- Holds lens and nozzle of a laser cutting head and slides up and down by hand to set the focus.
- Guide: a tube, 25 mm bore and 74 mm long, hanging from a carriage plate. The plate's underside is the datum; its beam hole is only 17 mm wide.
- Clamp: an M5 thumb screw through the tube, 56 mm below the datum. Slackened a little, it must not let the barrel drop out.
- Nozzle: spigot M22 x 1, 7 mm long. Its shoulder travels from 108 to 153 mm below the datum.
- Lens: 20 mm across, 2 mm thick at the edge, its middle 15 mm above that shoulder. A threaded ring, M22 x 1, holds it from below.
- A pointer bracket with a 25 mm bore grips the outside from 1 to 17 mm above that shoulder.
- Beam: 16 mm across. Cutting air below the lens: up to 6 bar.
- Smoke and dust outside. 200 a year.

Everything here shares one axis, so the barrel is turned from aluminium, bored and threaded; only the screw's track is milled. Black anodising hardens the sliding surface.

It is 108 mm long, so its top meets the carriage plate just as the nozzle reaches its highest place. At the lowest, 29 mm still sit in the guide. The outside is 24.94 mm, which slides in the 25 mm bore with little shake.

The 17 mm bore clears the beam. It ends 16 mm above the lower end in a shoulder for the lens, with a 20.2 mm pocket below it. From there down, one M22 x 1 thread takes both ring and nozzle. The wall there is 1.5 mm, and 6 bar loads it with 0.6 x 11/1.5 = 4.4 MPa.

The thumb screw presses on the flat floor of a track, 6 mm wide and 1.5 mm deep, so its marks don't jam the slide. The track's upper end meets the screw after 45 mm of travel and catches the barrel.

The part in build123d (millimetres):

```python
"""Lens barrel. z = 0 is its lower end, on the nozzle's shoulder, and z points up.
NOZZLE_Z and FOCUS_SCREW_Z are heights above the floor, taken with that end 118 mm below the carriage plate's underside."""

import math
from build123d import *

FOCUS_RANGE = [-35, 10]
BARREL_D, BARREL_L, BARREL_BORE, BARREL_THREAD, BARREL_THREAD_L = 25, 108, 17, 22, 14  # M22 x 1
NOZZLE_Z = 798
NOZZLE_L = 30
BARREL_Z = NOZZLE_Z + NOZZLE_L
FOCUS_SCREW_Z, FOCUS_GROOVE = 890, 1.5
FOCUS_TRACK, FOCUS_TRACK_W = (FOCUS_SCREW_Z - BARREL_Z - FOCUS_RANGE[1] - 5, FOCUS_SCREW_Z - BARREL_Z - FOCUS_RANGE[0] + 2.5), 6
LENS_D = 20
LENS_T = 2
CUT = Mode.SUBTRACT


def row(count, pitch):
    return [(k - (count - 1) / 2) * pitch for k in range(count)]


def box_outline(u0, u1, v0, v1, radius=0):
    return [(u0, v0, radius), (u1, v0, radius), (u1, v1, radius), (u0, v1, radius)]


def outline_sketch(corners, plane):
    """A closed outline of corners (u, v) or (u, v, radius)."""
    points, knees = [Vector(*c[:2]) for c in corners], []
    for k, corner in enumerate(corners):
        here, radius = points[k], corner[2] if len(corner) > 2 else 0
        back, ahead = (points[k - 1] - here).normalized(), (points[(k + 1) % len(points)] - here).normalized()
        half = math.radians(back.get_angle(ahead)) / 2
        knees.append([here + back * radius / math.tan(half), here + (back + ahead).normalized() * (radius / math.sin(half) - radius), here + ahead * radius / math.tan(half)] if radius else [here])
    edges = [Edge.make_three_point_arc(*knee) for knee in knees if len(knee) == 3]
    edges += [Edge.make_line(knees[k - 1][-1], knee[0]) for k, knee in enumerate(knees) if (knee[0] - knees[k - 1][-1]).length > 1e-6]
    face = Face(Wire(edges) if any(len(knee) == 3 for knee in knees) else Wire.make_polygon(points))
    with BuildSketch(plane) as sketch:
        add(face)
    return sketch.sketch


def prism(axis, corners, start, end, mode=Mode.ADD):
    """An outline extruded along an axis. Its corners are (y, z) for X, (x, z) for Y and (x, y) for Z."""
    plane, way = {"X": (Plane.YZ.offset(start), (1, 0, 0)), "Y": (Plane.XZ.offset(-start), (0, 1, 0)), "Z": (Plane.XY.offset(start), (0, 0, 1))}[axis]
    extrude(outline_sketch(corners, plane), amount=end - start, dir=way, mode=mode)


def turned(corners, mode=Mode.ADD):
    """A profile of corners (r, z), revolved about z."""
    revolve(outline_sketch(corners, Plane.XZ), Axis.Z, mode=mode)


r, seat = BARREL_D / 2 - 0.03, BARREL_THREAD_L + LENS_T
with BuildPart() as barrel:
    turned([(BARREL_THREAD / 2, 0), (r, 0), (r, BARREL_L - 1), (r - 0.5, BARREL_L), (BARREL_BORE / 2, BARREL_L), (BARREL_BORE / 2, seat), (LENS_D / 2 + 0.1, seat),
            (LENS_D / 2 + 0.1, BARREL_THREAD_L + 0.5), (BARREL_THREAD / 2, BARREL_THREAD_L + 0.5)])
    prism("Y", box_outline(*row(2, FOCUS_TRACK_W), *FOCUS_TRACK, 2.5), -BARREL_D, FOCUS_GROOVE - BARREL_D / 2, CUT)  # the focus screw's track

result = barrel.part
```
